- End stop and hand grip for a sliding tommy bar, one at each end.
- The bar is 9.5 mm in diameter. Beyond a shoulder it has a 6.4 mm steel spigot that can reach 8 mm to the cap's outer face.
- The bar slides in a 9.8 mm hole through a round sleeve, and the cap must not enter that hole.
- As the bar is turned, a clamp jaw can pass 10.3 mm from the bar's axis. The cap must clear it.
- Loads: a push of up to 300 N from a gloved hand, and the bar dropping until the cap hits the sleeve.
- Must stay on for the life of the tool. Damp shops.
- 8,000 a year.

The passing jaw leaves 10.3 mm of radius and the hole to be blocked is 9.8 mm across. A 17.5 mm stock bar sits between the two, clears the jaw by about 1.6 mm and gives the hand a broad end to push on.

Nothing here is highly stressed, so I turn the cap from free-cutting steel, then tumble and zinc plate it. It is 8 mm thick, the full reach of the spigot.

The 6.5 mm hole slips over the spigot and the inner face seats on the bar's shoulder. On the outer face a 90 degree countersink opens to 9 mm. The spigot is peened into it, so the cap is locked between shoulder and rivet head, with nothing standing out to catch a glove. The outer rims have 0.5 mm chamfers.

The model, in OpenSCAD:

```openscad
// Handle cap.

$fn = 96;

INCH = 25.4; // stock bar comes in inch sizes
EDGE = 0.5;
CAP_D = INCH * 11 / 16;
CAP_H = 8;
CAP_HOLE = 6.5;
RIVET_D = 9;

CSK_H = (RIVET_D - CAP_HOLE) / 2; // 90 degree countersink

module cap() {
    rotate_extrude()
        polygon([
            [CAP_HOLE / 2, 0],
            [CAP_D / 2 - EDGE, 0],
            [CAP_D / 2, EDGE],
            [CAP_D / 2, CAP_H - EDGE],
            [CAP_D / 2 - EDGE, CAP_H],
            [RIVET_D / 2, CAP_H],
            [CAP_HOLE / 2, CAP_H - CSK_H]
        ]);
}

cap();
```
